We need the rear end of a servo motor: it closes the housing and carries the fixed bearing, the brake and the resolver. z = 0 is the outer rim face; positive runs into the motor.

- Housing: 141 mm square outside, its corners cut back to leave sides 94 mm wide, and the shield follows that outline; face at z = 10, register bore 126 mm. M5 screws at (39, 61.5) and every 90° from there; 6 mm pin at (39, −61.5), standing out 4 mm.
- Bearing: 52 × 15 mm, z = 26 to 41.
- Brake: 92 mm diameter, back face z = 39 with a 2 mm deep recess for the bearing, four M4 on a 64 mm circle. It must clamp the bearing's outer ring.
- Resolver: 52.4 mm flange from z = 17 to 20, 46 mm pilot; clamp plate 69 mm, four M3 on 61 mm.
- Cover: 91.5 × 2.5 mm, 71.8 mm pilot, four M4 on 83 mm.

Screw circles start at 45°. Cables with connectors up to 9 × 9 mm enter the resolver space at 111°, 69° and −69°. Brake torque 22 N m, bearing load 193 N radial and 200 N axial, 100 °C, IP65. Yearly need: 5,000.

The bearing lies deep inside while the rim sits at the housing's end, so the hub reaches inward from a thin rim. Gravity-cast A356 gives that shape with bosses and four ribs; both sides are then turned.

The hub ends at z = 38.8, 0.2 mm short of the brake's back. The brake screws therefore pull on the bearing ring and clamp it against its shoulder at z = 26. Brake torque puts 22 / (4 × 0.032) = 172 N on each screw position.

The resolver sits in a 72 mm cup. Its floor is at z = 17.2, leaving the resolver flange 0.2 mm proud for the clamp plate to grip.

Three curved windows, 10 mm wide and about 21 mm long, cut the cup's wall for the connectors. They begin at z = 6, so the outer wall stays closed. The cover threads are blind, and grooves at the cover and register take O-rings.

The model, in build123d:

```python
"""Rear shield."""

from functools import cache
from math import cos, radians, sin, sqrt, tan
from build123d import *

BODY = 141
FLAT_W = 94
EDGE_CHAMFER = 4
RECESS_CHAMFER = 6
SHIELD_T = 10
TIE_AT = (39, 61.5)  # four screws in a pinwheel tie each shield to the housing
TIE_SEAT_D, TIE_SEAT_DEPTH = 10, 5.5
PIN_AT = (TIE_AT[0], -TIE_AT[1])  # a spring pin clocks each shield
PIN_HOLE_D = 6.5
PIN_HOLE_DEPTH = 5
REAR_REGISTER = 126
REGISTER_L, REGISTER_PLAY = 8, 0.02  # H7/js7: the registers centre the rotor in the stator
RING_GROOVE_AT, RING_GROOVE_W, RING_GROOVE_DEPTH = 2.5, 2.8, 1.55  # for 2 mm cord
FACE_GROOVE_DEPTH = 1.15  # for 1.5 mm cord
STOCK = 1
DRAFT, CAST_EDGE_R = 3, 1.5
RIB_T = 3.2
BOSS_FOOT_D, BOSS_D, BOSS_H = 108, 102, 4
COVER_T = 2.5
COVER_SEAT_D = 92.2
COVER_Z = COVER_T - BOSS_H
COVER_SCREW_CIRCLE = 83
CUP_D = 72
COVER_RING_SEAT_D = 76
REAR_BEARING, REAR_BEARING_Z = (25, 52, 15, 33.6, 7.9), 26
BRAKE_PILOT = 2  # the rear bearing stands proud of its seat and centres the brake
BRAKE_Z = REAR_BEARING_Z + REAR_BEARING[2] - BRAKE_PILOT
BEARING_NIP = 0.2  # the brake stops short of the shield's hub, so its screws clamp the outer ring
HUB_END_Z = BRAKE_Z - BEARING_NIP
BRAKE_SCREW_CIRCLE = 64
RESOLVER_FLANGE_D = 52.4
RESOLVER_PILOT_D = 46
RESOLVER_FLANGE_Z = 17
RESOLVER_SEAT_Z = 20
CLAMP_NIP = 0.2  # the flange stands proud of the cup's floor: the plate's bore bears on it, and its rim on the floor
CUP_FLOOR_Z = RESOLVER_FLANGE_Z + CLAMP_NIP
CLAMP_SCREW_CIRCLE = 61
WINDOW_W, WINDOW_R, WINDOW_SWEEP, WINDOW_Z = 10, 39, 16, 6
WINDOWS = RESOLVER_WINDOW, SUPPLY_WINDOW, BRAKE_WINDOW = 111, 69, -69  # by these the cables reach their plugs under the cover
COVER_TAP = (4, 0.7, 9, 11)
BRAKE_TAP = (4, 0.7, 9.5, 11)
CLAMP_TAP = (3, 0.5, 7.5, 8.5)
CLEARANCE = {3: 3.4, 4: 4.5, 5: 5.5}
UP = (Align.CENTER, Align.CENTER, Align.MIN)
DOWN = (Align.CENTER, Align.CENTER, Align.MAX)


def polar(radius, angle):
    return radius * cos(radians(angle)), radius * sin(radians(angle))


def turned(point, angle):
    c, s = cos(radians(angle)), sin(radians(angle))
    return point[0] * c - point[1] * s, point[0] * s + point[1] * c, *point[2:]


def four(point):
    return [turned(point, a) for a in range(0, 360, 90)]


def diagonals(circle):
    return four(polar(circle / 2, 45))


def rising(height, angle=DRAFT):
    """How far a drafted wall of that height leans."""
    return height * tan(radians(angle))


TIES = four(TIE_AT)


def outline(points, plane=Plane.XY):
    """A closed outline; a third number rounds that corner."""
    with BuildSketch(plane) as sketch:
        with BuildLine():
            Polyline(*[p[:2] for p in points], close=True)
        make_face()
        for radius in sorted({p[2] for p in points if len(p) > 2}):
            corners = [Vector(p[:2]) for p in points if p[2:] == (radius,)]
            fillet([v for v in sketch.vertices() if any((Vector(v) - c).length < 1e-4 for c in corners)], radius)
    return sketch.sketch


def section(points):
    """Half a section (radius, z), to be revolved."""
    return outline(points, Plane.XZ)


def cross(inset=0.0):
    """The body's outline: a square with four recessed corners."""
    a, b, lean = BODY / 2 - inset, FLAT_W / 2 - inset, inset * (2 - sqrt(2))
    edge, floor = EDGE_CHAMFER - lean, RECESS_CHAMFER + lean
    quarter = [(a, b - edge), (a - edge, b), (b + floor, b), (b, b + floor), (b, a - edge), (b - edge, a)]
    return [turned(p, angle) for angle in range(0, 360, 90) for p in quarter]


def drilled(d, depth, point=140):
    """A blind hole from z = 0 downward, with the drill's point."""
    with BuildPart() as hole:
        revolve(section([(0, 0), (d / 2, 0), (d / 2, -depth), (0, -depth - d / 2 / tan(radians(point / 2)))]), Axis.Z)
    return hole.part


def tapped(d, pitch, thread, depth):
    with BuildPart() as hole:
        add(drilled(round(d - pitch, 1), depth))
        Cylinder(d / 2, thread, align=DOWN)
    return hole.part


def facing_rear(z):
    return Plane((0, 0, z), x_dir=(1, 0, 0), z_dir=(0, 0, -1))


def register(d):
    """The turned outline of a shield's register with its O-ring groove, from the joint face (z = 0) to the tip."""
    r, root = (d - REGISTER_PLAY) / 2, d / 2 - RING_GROOVE_DEPTH
    a, b = RING_GROOVE_AT, RING_GROOVE_AT + RING_GROOVE_W
    return [(r, 0), (r, a), (root, a), (root, b), (r, b), (r, REGISTER_L - 1), (r - 0.6, REGISTER_L)]


SHIELD_PARTING = SHIELD_T + STOCK
SHIELD_WALL, CUP_BACK_Z, CORE_TIP_Z = 5, 22, 30


def rib(inner, outer, foot, height):
    """A drafted rib along +x that stands on the web at z = foot, with a fillet at its root and a rounded crest."""
    root, sunk = RIB_T / 2 + rising(abs(height)), foot - height / abs(height)
    side = [(root + 2, sunk), (root + 2, foot), (root, foot, CAST_EDGE_R), (RIB_T / 2, foot + height, 1)]
    with BuildPart() as web:
        extrude(outline([*side, *[(-p[0], *p[1:]) for p in reversed(side)]], Plane.YZ.offset(inner)), outer - inner, dir=(1, 0, 0))
    return web.part


@cache
def rear_shield_casting():
    ring, tip = REAR_REGISTER / 2 + STOCK, SHIELD_T + REGISTER_L + STOCK
    cup, seat, pilot = CUP_D / 2 - STOCK, REAR_BEARING[1] / 2 - STOCK, RESOLVER_PILOT_D / 2 - STOCK
    hub_end, recess, floor = HUB_END_Z + STOCK, COVER_SEAT_D / 2 - STOCK, CUP_FLOOR_Z - STOCK
    with BuildPart() as casting:
        extrude(outline([(*p, CAST_EDGE_R) for p in cross()], Plane.XY.offset(SHIELD_PARTING)), -SHIELD_PARTING, taper=DRAFT)
        fillet(casting.faces().sort_by(Axis.Z)[0].edges(), 1)
        Cylinder(ring - 2, SHIELD_PARTING, align=UP, mode=Mode.SUBTRACT)
        # The boss, and behind it resolver cup, register ring and bearing hub, which is cast shut to carry a riser
        revolve(section([
            (ring, 0), (BOSS_FOOT_D / 2 - 0.5, 0, 1.5), (BOSS_D / 2, -BOSS_H, 1), (recess, -BOSS_H), (recess - 0.1, COVER_Z - STOCK, 1),
            (cup + 0.3, COVER_Z - STOCK), (cup - 0.4, floor, 2), (pilot + 0.3, floor), (pilot - 0.5, CORE_TIP_Z, 4), (0, CORE_TIP_Z),
            (0, hub_end), (seat + 5.8, hub_end), (seat + 6.5, CUP_BACK_Z, 2), (cup + 5, CUP_BACK_Z, 3), (cup + 5.7, SHIELD_WALL, 3),
            (ring - 6.2, SHIELD_WALL, 3), (ring - 5.5, tip), (ring - 0.15, tip), (ring + 0.15, SHIELD_PARTING, 1), (ring + 2, SHIELD_PARTING), (ring + 2, 1)]), Axis.Z)
        # Bosses and ribs
        for places, foot, top, d in ((diagonals(BRAKE_SCREW_CIRCLE), CUP_BACK_Z - 3, hub_end, 9), (diagonals(COVER_SCREW_CIRCLE), 1, 13, 8.5)):
            with Locations(*[(*p, foot) for p in places]):
                Cone(d / 2 + rising(top - foot, 2), d / 2, top - foot, align=UP)
        with PolarLocations(0, 4, 45):
            add(rib(cup + 3, ring - 3, SHIELD_WALL, 6))
    return casting.part


def shield_bore():
    """Turned from the inner side: bearing seat, shoulder and resolver pilot."""
    seat, pilot = REAR_BEARING[1] / 2, RESOLVER_PILOT_D / 2 + 0.02
    return [(seat + 0.5, HUB_END_Z), (seat, HUB_END_Z - 1), (seat, REAR_BEARING_Z), (pilot, REAR_BEARING_Z), (pilot, RESOLVER_SEAT_Z)]


def shield_cup():
    """Turned from the outer side: cover seat, O-ring seat, cup and resolver seat."""
    ring, flange, pilot = COVER_RING_SEAT_D / 2, RESOLVER_FLANGE_D / 2 + 0.3, RESOLVER_PILOT_D / 2 + 0.02
    return [(COVER_SEAT_D / 2, -BOSS_H), (COVER_SEAT_D / 2, COVER_Z), (ring, COVER_Z), (ring, COVER_Z + FACE_GROOVE_DEPTH), (CUP_D / 2, COVER_Z + FACE_GROOVE_DEPTH),
            (CUP_D / 2, CUP_FLOOR_Z), (flange, CUP_FLOOR_Z), (flange, RESOLVER_SEAT_Z), (pilot + 0.4, RESOLVER_SEAT_Z), (pilot, RESOLVER_SEAT_Z + 0.4)]


tip = SHIELD_T + REGISTER_L
with BuildPart() as shield:
    add(rear_shield_casting())
    revolve(section([*[(r, z + SHIELD_T) for r, z in register(REAR_REGISTER)], (57, tip), (57, HUB_END_Z), (0, HUB_END_Z), (0, 50), (BODY, 50), (BODY, SHIELD_T)]), Axis.Z, mode=Mode.SUBTRACT)
    revolve(section([(0, HUB_END_Z), *shield_bore(), (0, RESOLVER_SEAT_Z)]), Axis.Z, mode=Mode.SUBTRACT)
    revolve(section([(0, -BOSS_H), *shield_cup(), (0, RESOLVER_SEAT_Z + 0.4)]), Axis.Z, mode=Mode.SUBTRACT)
    with Locations(*TIES):
        Cylinder(TIE_SEAT_D / 2, TIE_SEAT_DEPTH, align=UP, mode=Mode.SUBTRACT)
        Cylinder(CLEARANCE[5] / 2, SHIELD_T, align=UP, mode=Mode.SUBTRACT)
    with Locations(facing_rear(COVER_Z)), Locations(*diagonals(COVER_SCREW_CIRCLE)):
        add(tapped(*COVER_TAP), mode=Mode.SUBTRACT)
    with Locations(facing_rear(CUP_FLOOR_Z)), Locations(*diagonals(CLAMP_SCREW_CIRCLE)):
        add(tapped(*CLAMP_TAP), mode=Mode.SUBTRACT)
    with Locations(*[(*p, HUB_END_Z) for p in diagonals(BRAKE_SCREW_CIRCLE)]):
        add(tapped(*BRAKE_TAP), mode=Mode.SUBTRACT)
    with Locations((*PIN_AT, SHIELD_T)):
        add(drilled(PIN_HOLE_D, PIN_HOLE_DEPTH), mode=Mode.SUBTRACT)
    with BuildSketch(Plane.XY.offset(WINDOW_Z)):
        for angle in WINDOWS:
            with BuildLine(mode=Mode.PRIVATE) as middle:
                CenterArc((0, 0), WINDOW_R, angle - WINDOW_SWEEP / 2, WINDOW_SWEEP)
            SlotArc(middle.wire(), WINDOW_W)
    extrude(amount=HUB_END_Z, dir=(0, 0, 1), mode=Mode.SUBTRACT)

result = shield.part
```
